- Supports a cantilevered table tube near its root, in a machine that perforates conveyor belts.
- Datum: the corner where the deck meets the face of a steel column; x runs out under the table, z up.
- Neighbours, all steel: the deck at z = 0; the column's vertical face at x = 0; the underside of the table tube, 100 mm wide and 50 mm high, at z = 561 mm.
- The table puts up to 1.2 kN m on the root, in the x-z plane.
- Joined belts hang as loops below the table. Keep the space beyond x = 80 mm and below z = 370 mm free.
- Dry workshop, some dust. 30 needed a year.

A plain triangle from the deck to the tube would fill the space where the loops hang. So the brace is a narrow leg with a bracket at its top, cut in one piece from 10 mm S235 plate by laser.

The leg is 65 mm wide and runs straight up to z = 392 mm. From there the lower edge slopes out to x = 545 mm, close under the tube. The inner corner is rounded 6 mm so that it doesn't start a crack.

At that corner the plate is 169 mm deep. Its modulus is 10 x 169² / 6 = 47,600 mm³, and 1.2 kN m gives 25 N/mm² without any help from the tube. Further out the welded tube takes over, so the plate can taper to 5 mm, which still leaves an edge to weld.

CAD program (FreeCAD, mm):

```python
"""Table brace."""

import FreeCAD as App
import Part
from FreeCAD import Vector

BASE_Z = 120
BASE_TUBE = 80
DECK_T = 4
DECK_Z = BASE_Z + BASE_TUBE + DECK_T
COLUMN_THIN = 100
COLUMN_TOP = 665
PLINTH_Z = COLUMN_TOP + COLUMN_THIN
GUSSET_T = 10
ROOT_W = 65
BRACE_KNEE = 596
BRACE_REACH = 545

knee = BRACE_KNEE
top = PLINTH_Z
reach = BRACE_REACH

outline = Part.makePolygon([
    Vector(0, 0, 0),
    Vector(ROOT_W, 0, 0),
    Vector(ROOT_W, 0, knee - DECK_Z),
    Vector(reach, 0, top - DECK_Z - 5),
    Vector(reach, 0, top - DECK_Z),
    Vector(0, 0, top - DECK_Z),
    Vector(0, 0, 0),
])
part = Part.Face(outline).extrude(Vector(0, GUSSET_T, 0))

corner = Vector(ROOT_W, GUSSET_T / 2, knee - DECK_Z)
part = part.makeFillet(6, [e for e in part.Edges if e.CenterOfMass.distanceToPoint(corner) < 0.01])

result = part
Part.show(result)
```
